A cable carrier hangs behind a lift mast, but the carriage it serves runs in front. Please design the link that takes the carrier's moving end past the mast's upright.

Datum: the upper front corner of the carriage's steel back plate, on its outer side edge; u rearward, w down.
- The back plate is 20 mm thick, from u 0 to 20.
- The upright lies from u 61 to 162, with its side 10 mm inboard of the datum edge.
- The carrier's end bracket is 3 mm thick and 26 mm wide. It lies just inboard of the datum edge, on M5 x 10 screws at u 171.5 and 185.5, w 13.

Carrier and cables pull down with about 30 N, at 50 mm/s, over a stroke of 745 mm. The end must not sway into the upright. 20 a year.

The back plate's edge and the bracket's seat lie in one plane, so a straight flat strip joins them without a bend. It runs outside the upright and clears it by 10 mm.

The strip is laser-cut from 8 mm S235 and welded to the plate's edge. It starts 6 mm ahead of the plate, which leaves a ledge for the front weld.

The load is small: 30 N about 160 mm behind the plate is 4.8 N m. On a section 28 mm high and 8 mm thick that is about 5 MPa. Stiffness and threads set the size instead. The 28 mm leaves 11.5 mm of steel above and below each thread, and 8 mm takes the 7 mm by which the M5 screws pass the bracket. No nuts are needed on the carrier's side.

The part in CadQuery (millimetres):

```python
"""Carrier arm.

Drawn in (y, z) of the machine: the part's own x = 926.5 + u runs rearward, its y = 1058 - w runs up.
Its z runs inboard, and the face at z = 8 lies on the back plate's edge and the bracket.
"""

import cadquery as cq

WALL = 8
BLOCK_H = 45
SEAT = 2
BLOCK_SINK = 1.5
PLATE = 20
MAST_Y = 988
HEAD_Z = 1245
CARRIER_HOLES = 14
LIFT_CARRIER = (-247, 1215, 505, 55)  # x, y of the fixed run, z of the bend's centre, its radius
LIFT_CARRIER_Z = (HEAD_Z - 5, 1030)  # fixed and moving end
BACK_Y = MAST_Y + SEAT - BLOCK_H + BLOCK_SINK - PLATE  # front of the two back plates

y, z = LIFT_CARRIER[1] - 2 * LIFT_CARRIER[3], LIFT_CARRIER_Z[1] + 15
u0, u1 = BACK_Y - 6, y + 18

holes = (
    cq.Workplane("XY", origin=(y, z, 0))
    .pushPoints([(-CARRIER_HOLES / 2, 0), (CARRIER_HOLES / 2, 0)])
    .circle(5 / 2)
    .extrude(WALL)
)
arm = (
    cq.Workplane("XY", origin=((u0 + u1) / 2, z, 0))
    .rect(u1 - u0, 2 * 14)
    .extrude(WALL)
    .edges("|Z")
    .fillet(3)
    .cut(holes)
)

result = arm
```
